At the top of a forklift's central lift cylinder, this part sits on a 60 mm rod, held by an M16 screw on the rod's axis, and carries a pulley pin on each side. The pins share one level axis through the rod's axis, have 40 mm seats 25 mm long, and need its end faces 52.9 mm either side of centre, so that the chain pulleys' middles come at 80 mm. Together the pulleys press down with 36.5 kN at rated load and 57.4 kN at the relief valve's limit. A sheet guard lies on top, held by two M6 screws at opposite corners, 23 mm along the chains' plane and 29 mm along the pin axis from centre. One hundred a year.

The rod pushes in the middle and the chains pull down outside both ends, so this is a short beam. At the relief limit each side has 28.7 kN at 80 mm, a moment of 2.3 kN·m.

I saw it from 70 mm square S355 bar, 105.8 mm long. At the centre both holes cross and weaken it, and about 42,000 mm³ of section modulus remain. That makes 55 MPa, which leaves a good margin for shocks. A fabricated box would save some weight but put welds exactly there.

One 40 mm bore runs right through and is reamed in one pass, so the two pins line up by themselves. They fill only 25 mm at each end and are welded in. The 17.5 mm screw hole passes down through the empty middle of the bore. Two M6 threads, 10 mm deep, take the guard.

The part in build123d (millimetres):

```python
"""Crosshead."""

from math import dist
from build123d import *

X, Y, Z = Vector(1, 0, 0), Vector(0, 1, 0), Vector(0, 0, 1)
CUT = Mode.SUBTRACT
PITCH = {3: 0.5, 4: 0.7, 5: 0.8, 6: 1, 8: 1.25, 10: 1.5, 12: 1.75, 14: 2, 16: 2, 20: 2.5}
CLEAR = {3: 3.4, 4: 4.5, 5: 5.5, 6: 6.6, 8: 9, 10: 11, 12: 13.5, 14: 15.5, 16: 17.5, 20: 22}
STUB_D = 40
PULLEY_BEARING = (30, 72, 30.2)
FREE_CHAIN_Y = 80
CROSSHEAD = 70
PIN_STAND = 12
CHAIN_GUARD_SCREWS = [(-23, -29), (23, 29)]


def at(point, up=Z, x_dir=None):
    """The place at a point whose own z points along up."""
    return Plane(Vector(point), x_dir=x_dir, z_dir=up).location


def both(half):
    return -half, half


def across(axis, level):
    """The sketch plane square to an axis. Its coordinates are the other two, in the order x, y, z."""
    return {"x": Plane.YZ.offset(level), "y": Plane.XZ.offset(-level), "z": Plane.XY.offset(level)}[axis]


def way(axis, span):
    return {"x": X, "y": Y, "z": Z}[axis] * (1 if span[1] > span[0] else -1)


def outline(corners):
    """A polygon; a third number rounds that corner."""
    with BuildSketch(mode=Mode.PRIVATE) as s:
        Polygon(*[c[:2] for c in corners], align=None)
        for radius in sorted({c[2] for c in corners if len(c) > 2 and c[2]}):
            fillet([v for v in s.vertices() if any(c[2:] == (radius,) and dist(c[:2], (v.X, v.Y)) < 1e-4 for c in corners)], radius)
    return s.sketch


def rect(u, v, r=0):
    return [(u[0], v[0], r), (u[1], v[0], r), (u[1], v[1], r), (u[0], v[1], r)]


def prism(axis, span, section, mode=Mode.ADD):
    """Extrudes a sketch, or a list of corners, along an axis."""
    sketch = outline(section) if isinstance(section, list) else section
    extrude(across(axis, span[0]) * sketch, abs(span[1] - span[0]), dir=way(axis, span), mode=mode)


def block(x, y, z, r=0, mode=Mode.ADD):
    prism("z", z, rect(x, y, r), mode)


def rounds(axis, span, d, centres=((0, 0),), mode=Mode.ADD):
    """Round bosses along an axis."""
    with Locations(*[at(across(axis, span[0]).from_local_coords(c), way(axis, span)) for c in centres]):
        Cylinder(d / 2, abs(span[1] - span[0]), align=(Align.CENTER, Align.CENTER, Align.MIN), mode=mode)


def holes(axis, span, d, centres=((0, 0),)):
    rounds(axis, span, d, centres, CUT)


def spun(profile):
    """The solid that a list of (diameter, z) sweeps about z."""
    return Solid.revolve((Plane.XZ * outline([(c[0] / 2, *c[1:]) for c in profile])).face(), 360, Axis.Z)


def sink(axis, span, profile, centres):
    add([at(across(axis, span[0]).from_local_coords(c), way(axis, span)) * spun(profile) for c in centres], mode=CUT)


def tapped(axis, span, d, centres=((0, 0),), pitch=None):
    """Blind threads, drilled three pitches deeper."""
    depth, pitch = abs(span[1] - span[0]), pitch or PITCH[d]
    core, floor = d - pitch, depth + 3 * pitch
    sink(axis, span, [(0, 0), (d, 0), (d, depth), (core, depth), (core, floor), (0, floor + 0.3 * core)], centres)


y = FREE_CHAIN_Y - PULLEY_BEARING[2] / 2 - PIN_STAND
with BuildPart() as p:
    block(both(CROSSHEAD / 2), both(y), both(CROSSHEAD / 2))
    holes("y", both(y), STUB_D)
    holes("z", both(CROSSHEAD / 2), CLEAR[16])
    tapped("z", (CROSSHEAD / 2, CROSSHEAD / 2 - 10), 6, CHAIN_GUARD_SCREWS)

result = p.part
```
